Each corner of our wheeled disinfection tower needs a piece that carries a caster partly outside the body. We need 2,000 a year.

Datum: centre of the caster plate's top face, x outward, z up. The plate is 92 (x) by 60, with M6 holes at x ±37, y ±22. The chassis underside lies at z = 9 and ends at x = -19 on the centreline. It has M6 nuts over the two inner caster holes, and free 5.6 mm holes at x = -52, y ±14. An M8 screw for a post above passes at x = -69, y = 0. The painted skirt rises from z = 9, with a corner of R165 about x = -180; it is welded and may stand 1.5 mm out.

The wheel trails 30 mm any way and pushes up with 400 N. Stay within x = 65. It is wiped with disinfectant.

The outer caster screws have no chassis above them, so this piece must hold their threads and reach back under the chassis. I die-cast it in A380: 2,000 a year pays for a die, and the hollow shape comes out in one shot.

A 9 mm tongue fills the space between caster plate and chassis. Outside the skirt it rises to a faceted hump about 44 mm high, which gives depth where the load bends it. With the wheel trailing outward, 400 N acts 49 mm beyond the chassis edge. The M8 screw, 50 mm inside that edge, could hold this alone with about 400 N.

Everything is cored from below to walls of about 3.5 mm, with drafted pockets and thinner ribs from the bosses to the hump. The through holes are cast to size. Only the two outer M6 holes are drilled and tapped, 10.5 mm deep. Two tapered 5 mm pegs place the lug in the chassis, and 2 mm of air clears a skirt that stands out.

The model, in build123d:

```python
"""Lug."""

import math
from build123d import *

UP = (Align.CENTER, Align.CENTER, Align.MIN)
CLEAR = {2.5: 2.9, 3: 3.4, 4: 4.5, 6: 6.6, 8: 9}  # clearance holes


def tan(angle):
    return math.tan(math.radians(angle))


SHELL_HALF, SIDE_R, CORNER_R = 270, 660, 165
SKIRT_Z = 120
SIDE_CENTRE = SHELL_HALF - SIDE_R
CORNER_CENTRE = (SIDE_CENTRE + math.sqrt(2 * (SIDE_R - CORNER_R) ** 2 - SIDE_CENTRE ** 2)) / 2
POST_XY = 174
RING_R = POST_XY * math.sqrt(2)
CASTER_R = 315
CASTER_H = 111
CASTER_HOLES = (74, 44)
LUG_BAND = SKIRT_Z - CASTER_H
LUG_TIP, LUG_ROOT, LUG_BROW, LUG_CREST = (47, 30), (-27, 52), (22, 18.5, 35.5), (-15, 45)
LUG_TAIL, LUG_WALL, LUG_DRAFT, LUG_THREAD = (-88, 20), 3.5, 3, 10.5
LUG_GAP = 2  # room for the scatter of the welded skirt
LUG_EDGE = 2
PEG_AT = (-52, 14)
PEG_D = 5
PEG_H = 3
POCKET_R = 0.8


def lug_facets(inset):
    """The planes of the lug's nose, crown and flanks, facing out."""
    tip, root = Vector(*LUG_TIP, LUG_BAND), Vector(*LUG_ROOT, LUG_BAND)
    brow, crest, across = Vector(LUG_BROW), Vector(LUG_CREST[0], 0, LUG_CREST[1]), Vector(0, 1, 0)
    flank = (root - tip).cross(brow - tip)
    faces = [(tip, across.cross(brow - tip)), (brow, across.cross(crest - brow)), (tip, flank),
             (Vector(tip.X, -tip.Y, tip.Z), Vector(flank.X, -flank.Y, flank.Z))]
    return [Plane(at, z_dir=normal).offset(-inset) for at, normal in faces]


def lug_plan(inset):
    half = [LUG_TIP, LUG_ROOT, LUG_TAIL]
    with BuildSketch() as plan:
        Polygon(*half, *[(x, -y) for x, y in reversed(half)], align=None)
        offset(amount=-inset, kind=Kind.INTERSECTION) if inset else None
    return plan.sketch


def skirt_corner(z, grow, draft):
    """The skirt's corner as the lug meets it: a cone that stands on z."""
    r, h = CORNER_R + LUG_GAP + grow, 2 * LUG_CREST[1]
    with BuildPart() as corner, Locations((CORNER_CENTRE * math.sqrt(2) - CASTER_R, 0, z)):
        Cone(r, r + h * tan(draft), h, align=UP)
    return corner.part


def lug_pockets():
    """What is cored out of the lug from below: under the hump, and under the tongue."""
    x, y = CASTER_HOLES[0] / 2, CASTER_HOLES[1] / 2
    boss, post_boss, high = CLEAR[6] / 2 + LUG_WALL, CLEAR[8] / 2 + LUG_WALL + 1, LUG_CREST[1]
    with BuildPart() as hump:
        extrude(lug_plan(LUG_WALL), high, taper=LUG_DRAFT)
        for plane in lug_facets(LUG_WALL):
            split(bisect_by=plane, keep=Keep.BOTTOM)
        add(skirt_corner(0, LUG_WALL - 1, LUG_DRAFT), mode=Mode.SUBTRACT)
        with BuildSketch(), Locations((x + boss, y + boss), (x + boss, -y - boss)):
            RectangleRounded(4 * boss - 2, 4 * boss - 2, boss - 1)
        extrude(amount=high, taper=-LUG_DRAFT, mode=Mode.SUBTRACT)
        fillet(hump.edges() - hump.edges().group_by(Axis.Z)[0], POCKET_R)
    with BuildPart() as tongue:
        extrude(lug_plan(LUG_WALL), LUG_BAND - LUG_WALL, taper=LUG_DRAFT + 2)
        add(skirt_corner(0, -1, -LUG_DRAFT - 2), mode=Mode.INTERSECT)
        for at, r in (((-x, y), boss), ((-x, -y), boss), ((RING_R - CASTER_R, 0), post_boss)):
            with Locations(at):
                Cone(r, r + LUG_BAND * tan(LUG_DRAFT + 2), LUG_BAND, align=UP, mode=Mode.SUBTRACT)
        with BuildSketch():  # ribs from the bosses to the hump
            with Locations((-x / 2, y), (-x / 2, -y)):
                Rectangle(x, LUG_WALL - 1)
            Rectangle(-2 * LUG_TAIL[0], LUG_WALL - 1)
        extrude(amount=LUG_BAND, taper=-LUG_DRAFT - 2, mode=Mode.SUBTRACT)
    return [hump.part, *[pocket.fillet(POCKET_R, pocket.edges() - pocket.edges().group_by(Axis.Z)[0]) for pocket in tongue.solids()]]


def lug_body():
    with BuildPart() as hump:
        extrude(lug_plan(0), 2 * LUG_CREST[1])
        split(bisect_by=Plane.XY.offset(LUG_BAND))
        for plane in lug_facets(0):
            split(bisect_by=plane, keep=Keep.BOTTOM)
        add(skirt_corner(LUG_BAND, 0, 1), mode=Mode.SUBTRACT)
        fillet([e for e in hump.edges().filter_by(GeomType.LINE) if e.center().Z > LUG_BAND + 1 and e.center().X > LUG_CREST[0]], LUG_EDGE)
    with BuildPart() as lug:
        with BuildSketch(Plane.XY.offset(LUG_BAND)):
            add(lug_plan(0))
        extrude(amount=-LUG_BAND, taper=-2)
        add(hump.part)
        with Locations((PEG_AT[0], 0, LUG_BAND)), GridLocations(0, 2 * PEG_AT[1], 1, 2):  # pegs that place it on the chassis
            Cone(PEG_D / 2, PEG_D / 2 - 0.5, PEG_H, align=UP)
    return lug.part


as_cast = False

x, y = CASTER_HOLES[0] / 2, CASTER_HOLES[1] / 2
with BuildPart() as lug:
    add(lug_body())
    add(lug_pockets(), mode=Mode.SUBTRACT)
    for at, d in (((-x, y), CLEAR[6]), ((-x, -y), CLEAR[6]), ((RING_R - CASTER_R, 0), CLEAR[8])):
        with Locations(at):
            Cone(d / 2 + LUG_BAND * tan(LUG_DRAFT), d / 2, LUG_BAND, align=UP, mode=Mode.SUBTRACT)
    with Locations((x, y), (x, -y)):
        if as_cast:
            Cone(2.3, 1.7, LUG_THREAD + 1, align=UP, mode=Mode.SUBTRACT)
        else:
            Cylinder(6 / 2, LUG_THREAD, align=UP, mode=Mode.SUBTRACT)
            Cylinder(5 / 2, LUG_THREAD + 2, align=UP, mode=Mode.SUBTRACT)

result = lug.part
```
